On a target vehicle's armoured deck housing, this part closes the gap between the front wall and the roof, and lets a camera see ahead. The front wall's outer face lies 242 mm ahead of the hull's middle and ends at a height of 478; the closing part's outer face starts in the same plane at 482 and rises rearward at 45 degrees to the roof's underside at 560, between side walls 198 apart. The camera looks level along the centreline at a height of 517 through a nose of 8 mm diameter, held in a plastic mount that needs about 2 mm round the nose; level fire of 5.56 and 7.62 ball from 100 m must be stopped, and 40 a year are needed.

At 45 degrees a plate presents 1.41 times its thickness to level fire. So 6 mm wear steel of 450 HB does here, with 6 / cos 45 = 8.5 mm in the bullet's path.

It could be one piece with the front wall, but hard plate can't be folded as sharply as this corner asks. The slope is therefore a separate flat plate, laser-cut and welded along its edges. It is 198 mm wide and (560 - 482) x 1.41 = 110 mm long.

The camera's nose passes through level, so its hole stretches up the slope: 8 x 1.41 + 6 = 17.3 mm. A slot of 22 x 12 mm leaves the mount about 2 mm all round. Nothing larger is cut, because the window is the one place here without armour.

The model, in FreeCAD:

```python
"""Housing slope. From the knee to the roof, about the camera's window. The knee is a seam, as hard plate can't be folded that sharply.
It is drawn flat: X runs up the slope from the window's middle, which sits at a height of 519, and the outer face is z = 0, with the housing's inside toward +Z."""

import math
import FreeCAD as App
import Part
from FreeCAD import Vector

WALL_T = 8
PLATE = 6
HOUSING_W = 214
ROOF_Z = 566
KNEE_Z = 482
WINDOW_Z, WINDOW = 519, (12, 22)
INSIDE_X = HOUSING_W / 2 - WALL_T
ROOF_UNDER = ROOF_Z - PLATE

down, up = ((z - WINDOW_Z) * math.sqrt(2) for z in (KNEE_Z, ROOF_UNDER))
slope = Part.makeBox(up - down, 2 * INSIDE_X, PLATE, Vector(down, -INSIDE_X, 0))

r = WINDOW[0] / 2
c = WINDOW[1] / 2 - r
window = Part.Wire([
    Part.LineSegment(Vector(-c, -r, 0), Vector(c, -r, 0)).toShape(),
    Part.Arc(Vector(c, -r, 0), Vector(c + r, 0, 0), Vector(c, r, 0)).toShape(),
    Part.LineSegment(Vector(c, r, 0), Vector(-c, r, 0)).toShape(),
    Part.Arc(Vector(-c, r, 0), Vector(-c - r, 0, 0), Vector(-c, -r, 0)).toShape(),
])
slope = slope.cut(Part.Face(window).extrude(Vector(0, 0, PLATE)))

result = slope
Part.show(result)
```
